- Job: a sprung landing leg pair under a 480 g quadcopter. Two are fitted, one behind the other.
- Datum: underside of the body's deck, on the centreline.
- Deck: flat, 1.5 mm thick, with 2.2 mm holes at 16.3 mm each side. Screws of 2 x 6 mm come from above.
- Side plates hang 4.5 mm below the deck, between 21 and 22.5 mm each side; the legs must pass under them.
- Skids: 3 mm tubes running fore and aft, 40 mm each side, axis 18.5 mm down. They are slid in from the front and glued. The floor is 21.5 mm down.
- Load: a flat 100 mm drop should sink the legs 5 to 6 mm, with about 45 N at each foot.
- Used outdoors on grass and hall floors; 6,000 a year.

A leg that sinks 5 mm and springs back wants a tough plastic, and 6,000 a year pays for a mould: PA6, injection moulded.

The flat middle lies against the deck. The legs turn down at 13.5 mm, early enough to pass about 0.9 mm under the side plates. They are 7.5 mm wide from 24 mm outwards and taper from 3.9 mm at the knee to 2.6 mm at the foot, so the whole length bends and not just the root. They also lean 7 mm forward.

At each screw a small boss fills the gap up to the deck, with a 1.6 mm pilot hole. The hole weakens the section: in an arch 7.5 mm wide throughout, 45 N × 23.7 mm over about 15 mm³ would give 71 MPa, more than the 60 MPa or so that nylon bears in use, and a full 100 mm drop could crack it. The arch is therefore 10.5 mm wide across the middle and out to 18.5 mm, past the screws, and narrows back to 7.5 mm at 24 mm. The extra 3 mm of width, 3.8 mm thick, brings the section to about 22 mm³. The legs stiffen a little, to about 48 N at each foot and a sink just over 5 mm, and 48 N × 23.7 mm over 22 mm³ gives 52 MPa. At 24 mm, where the leg is narrow again, 48 N × 16 mm over about 14 mm³ gives 55 MPa, also under 60.

Each foot ends in a sleeve 18 mm long and 6 mm across. Its bore narrows from 3.36 to 3.06 mm, so the core pin draws out forward, and the wide end has a lead-in for the tube.

The model, in CadQuery:

```python
"""Skid arch. Its origin lies under the bottom deck. The legs lean forward, and taper so that their whole length springs in a landing."""

import cadquery as cq

SIDES = (1, -1)
LOW_DECK_Z = 21.5
ARCH_SCREW_X = 16.3
ARCH_PILOT = 1.6
SKID_X = 40
SLEEVE_D = 6
SLEEVE_Y = -20
SLEEVE_L = 18
SLEEVE_BORE = (3.06, 3.36)
SKID_Z = SLEEVE_D / 2
SLEEVE_MOUTH = 4  # lead-in for the skid
ARCH_W, ARCH_T, ARCH_DROP = 7.5, 3.6, SKID_Z - LOW_DECK_Z
ARCH_WIDE, ARCH_NARROWS = 10.5, (18.5, 24)  # wider across the middle and past the screws, whose holes weaken it
ARCH_KNEE, LEG_T, LEG_LEAN = 13.5, (4.8, 3.2), -7  # the leg's upright thickness at knee and foot: 3.9 and 2.6 square to it


def on_leg(x, wide):
    """A station on the straight run from knee to foot."""
    share = (x - ARCH_KNEE) / (SKID_X - SLEEVE_D / 2 - ARCH_KNEE)
    return (x, share * LEG_LEAN, -LEG_T[0] / 2 + share * (ARCH_DROP + LEG_T[0] / 2), LEG_T[0] + share * (LEG_T[1] - LEG_T[0]), wide)


# Each station: x, y, z, upright thickness, width
ARCH_PATH = [(ARCH_KNEE - 1.5, 0, -ARCH_T / 2, ARCH_T, ARCH_WIDE), (ARCH_KNEE, 0, -LEG_T[0] / 2, LEG_T[0], ARCH_WIDE),
             on_leg(ARCH_NARROWS[0], ARCH_WIDE), on_leg(ARCH_NARROWS[1], ARCH_W),
             (SKID_X - SLEEVE_D / 2, LEG_LEAN, ARCH_DROP, LEG_T[1], ARCH_W), (SKID_X, LEG_LEAN - 0.5, ARCH_DROP, LEG_T[1], ARCH_W)]
ARCH_STATIONS = [(-x, *rest) for x, *rest in ARCH_PATH[::-1]] + ARCH_PATH
SLEEVES = [cq.Vector(s * SKID_X, SLEEVE_Y, ARCH_DROP) for s in SIDES]

sections = []
for x, y, z, thick, wide in ARCH_STATIONS:
    t, w = thick / 2, wide / 2
    sections.append(
        cq.Workplane("YZ", origin=(x, y, z))
        .moveTo(-w + 0.5, -t)
        .lineTo(w - 0.5, -t)
        .threePointArc((w, 0), (w - 0.5, t))
        .lineTo(-w + 0.5, t)
        .threePointArc((-w, 0), (-w + 0.5, -t))
        .close()
        .val()
    )
arch = cq.Workplane(obj=cq.Solid.makeLoft(sections, True))

for s in SIDES:
    arch = arch.union(cq.Workplane(obj=cq.Solid.makeCone(2.2, 2.1, 3.6, pnt=cq.Vector(s * ARCH_SCREW_X, 0, -3.6))))
arch = (
    arch.copyWorkplane(cq.Workplane("XY"))
    .pushPoints([(s * ARCH_SCREW_X, 0) for s in SIDES])
    .hole(ARCH_PILOT)
)

forward = cq.Vector(0, 1, 0)
for foot in SLEEVES:
    sleeve = cq.Workplane("ZX", origin=foot.toTuple()).circle(SLEEVE_D / 2).extrude(SLEEVE_L)
    bore = cq.Solid.makeCone(SLEEVE_BORE[1] / 2, SLEEVE_BORE[0] / 2, SLEEVE_L, pnt=foot, dir=forward)
    mouth = cq.Solid.makeCone(SLEEVE_MOUTH / 2, SLEEVE_MOUTH / 2 - 1, 1, pnt=foot, dir=forward)
    arch = arch.union(sleeve).cut(cq.Workplane(obj=bore)).cut(cq.Workplane(obj=mouth))

result = arch
```
